A robot hand's thumb turns in front of its palm, between two supports. This is the one that also anchors the thumb's coupling link.

Put the datum on the thumb's knuckle axis, with the open thumb pointing up. The palm's front face is 15.5 mm behind the axis. The palm is 4 mm thick and can be cut to suit from 27 mm below the axis to level with it. The link's fixed pin sits 11.5 mm behind the axis and 3 mm above. An M2 sleeve nut holds it, with a 3 mm barrel 2.5 mm long.

A brass bush of 4.42 mm turns in this support through 72°. The thumb's drive pulls on the knuckle with at most 27 N, and the link with about 20 N. One per hand, so 400 a year.

Knuckle and pin both lie at or above the top of the strip of palm that may be cut, so the part is a bracket that leans up and forward from its foot. The foot runs along the palm for 25.5 mm. Two tabs, 14.5 mm apart, take the load along the palm, and one M2 screw between them, drawing on a nut in a slot, holds the plate in against tilting.

The outline wraps closely round the two holes: 4.3 mm radius at the knuckle and 3.5 mm at the pin. That leaves about 2 mm of material round each, and the pin's end stays 0.5 mm clear of the palm's face.

I use 3 mm acrylic, laser-cut. It is thicker than the sleeve nut's barrel is long, so the nut clamps on the sheet. The knuckle's bore is reamed to 4.5 mm for the bush, and 27 N presses on it with only 2 MPa. The pin's 3.1 mm hole is drilled.

The model, in FreeCAD:

```python
"""Thumb lug. It lies flat: the knuckle's axis is z, the open thumb points to +y, and the palm is toward +x."""

import math
import FreeCAD as App
import Part
from FreeCAD import Vector

THICK = 4
THIN = 3
SLOT_PLAY, TAB_LEAD = 0.3, 0.5  # of a tab in its slot; the chamfer of its corners
NUT = {2: (4, 1.6), 2.5: (5, 2), 3: (5.5, 2.4)}  # ISO 4032: across flats, high
SLEEVE_NUT = {2: (3, 2.5, 5.5, 0.5), 3: (4, 3.5, 8, 0.8)}  # barrel across and long, flat head across flats and high
NUT_HOLE = {d: sizes[0] + 0.1 for d, sizes in SLEEVE_NUT.items()}
T_SLOT_NUT, T_SLOT_DEPTH = 3, 6.8  # from the plate's edge to the nut, and to the end of the screw's slot
PALM_Y = -1  # front face
THUMB = dict(pip=(1, 31), dip=(-3, 28), tip=(-10.5, 18), lever=(-8.5, 7.5), ear=(-7, 31), pin=(-8.5, 2), tail=(5.7, -10), stop=(-1.6, 14.8), anchor=(11.5, 3))
THUMB_Y = -16.5
THUMB_BOSS = 4.3
PIN_BOSS = 3.5
ROOT_TAB_W = 6.5
ROOT_TAB_PITCH = 14.5
THUMB_ROOT_SCREW, THUMB_ROOT_END = -13.5, -25.5
KNUCKLE_BORE = 4.5


def polar(r, degrees, centre=(0, 0)):
    return Vector(centre[0] + r * math.cos(math.radians(degrees)), centre[1] + r * math.sin(math.radians(degrees)), 0)


def both_sides(right):
    """A symmetric outline from its right half."""
    return [Vector(x, y, 0) for x, y in right] + [Vector(-x, y, 0) for x, y in reversed(right)]


def contour(circles):
    """The face within the tangents round circles (x, y, r), counter-clockwise; r < 0 is a hollow, r = 0 a corner."""
    ways = [math.degrees(math.atan2(b[1] - a[1], b[0] - a[0]) - math.acos((a[2] - b[2]) / math.dist(a[:2], b[:2]))) for a, b in zip(circles, circles[1:] + circles[:1])]
    edges = []
    for k, (x, y, r) in enumerate(circles):
        come, go, after = ways[k - 1], ways[k], circles[(k + 1) % len(circles)]
        if r:
            half = come + ((go - come) % 360 if r > 0 else -((come - go) % 360)) / 2
            edges.append(Part.Arc(*(polar(r, way, (x, y)) for way in (come, half, go))).toShape())
        edges.append(Part.LineSegment(polar(r, go, (x, y)), polar(after[2], go, after[:2])).toShape())
    return Part.Face(Part.Wire(edges))


def t_slot(d, sheet):
    """The cut for a screw and its nut, from a plate's edge at the origin toward +y."""
    flats, high = NUT[d]
    slot = max(d + 0.2, 0.7 * sheet + 0.1) / 2
    nut = (flats + 0.1) / 2
    nut_end = T_SLOT_NUT + max(high + SLOT_PLAY, 0.7 * sheet + 0.05)
    points = both_sides([
        (slot, T_SLOT_DEPTH - slot),
        (slot, nut_end),
        (nut, nut_end),
        (nut, T_SLOT_NUT),
        (slot, T_SLOT_NUT),
        (slot, -T_SLOT_DEPTH),
    ])
    end = Part.Arc(points[-1], Vector(0, T_SLOT_DEPTH, 0), points[0]).toShape()
    return Part.Face(Part.Wire(Part.makePolygon(points).Edges + [end]))


def tab(wide, long):
    """From a plate's edge at the origin toward -y, with a lead-in."""
    points = both_sides([(wide / 2 - TAB_LEAD, -long), (wide / 2, TAB_LEAD - long), (wide / 2, 0)])
    return Part.Face(Part.makePolygon(points + points[:1]))


def flat(x, y, turn=0):
    return App.Placement(Vector(x, y, 0), App.Rotation(Vector(0, 0, 1), turn))


THUMB_FACE = PALM_Y - THUMB_Y
THUMB_ROOT_FOOT = [(8, THUMB_ROOT_END + 3, 3), (THUMB_FACE, THUMB_ROOT_END, 0), (THUMB_FACE, 0, 0)]
anchor = THUMB["anchor"]
circles = [*THUMB_ROOT_FOOT, (*anchor, PIN_BOSS), (0, 0, THUMB_BOSS)]
root = flat(THUMB_FACE, THUMB_ROOT_SCREW, 90)

up = Vector(0, 0, THIN)
palm_tab = tab(ROOT_TAB_W, THICK).extrude(up)
nut_slot = t_slot(2, THIN).extrude(up)

plate = contour(circles).extrude(up)
for x in (-ROOT_TAB_PITCH / 2, ROOT_TAB_PITCH / 2):
    plate = plate.fuse(palm_tab.transformed((root * flat(x, 0)).toMatrix()))
plate = plate.removeSplitter()

plate = plate.cut(nut_slot.transformed(root.toMatrix()))
plate = plate.cut(Part.makeCylinder(KNUCKLE_BORE / 2, THIN))
plate = plate.cut(Part.makeCylinder(NUT_HOLE[2] / 2, THIN, Vector(*anchor, 0)))

result = plate
Part.show(result)
```
